Cooling air for a quadcopter's electronics enters under the canopy's brow and goes down a short square standpipe to a fan. Some rain comes in with it. A filter at the top of the standpipe has to stop the drops.

- Standpipe: 39 × 39 mm inside, corners of 1 mm radius, 9 mm high, with plain walls.
- Air: about 8 m³/h, drawn by a small 1.2 W fan that can't overcome much resistance.
- The filter goes in from below, by hand, and is changed when dirty.
- It must not drop onto the fan when the aircraft shakes.
- Number needed: 120 a year.

At 8 m³/h the air passes the standpipe at 8 / 3,600 / 0.039² = 1.5 m/s. The small fan needs an open path, so I use water-repellent open-cell foam, only 3 mm thick. Drops bead on it while air goes through. It won't stop a water jet or fine dust.

The standpipe has no ledge or clip, so the foam holds itself. It is cut 39.6 mm square, 0.6 mm over the bore, and its squeezed edges grip the walls and close the gap round them. The corners have the standpipe's own 1 mm radius. A laser cuts it from sheet without a die, and a new one is pushed in by hand.

CAD program (CadQuery, mm):

```python
"""Inlet filter. Open-cell and water-repellent; it is squeezed into the standpipe's top."""

import cadquery as cq

SEAL_SQUEEZE = 0.6
DUCT_W = 39
FILTER_T = 3

result = (
    cq.Workplane("XY")
    .rect(DUCT_W + SEAL_SQUEEZE, DUCT_W + SEAL_SQUEEZE)
    .extrude(FILTER_T)
    .edges("|Z")
    .fillet(1)
)
```
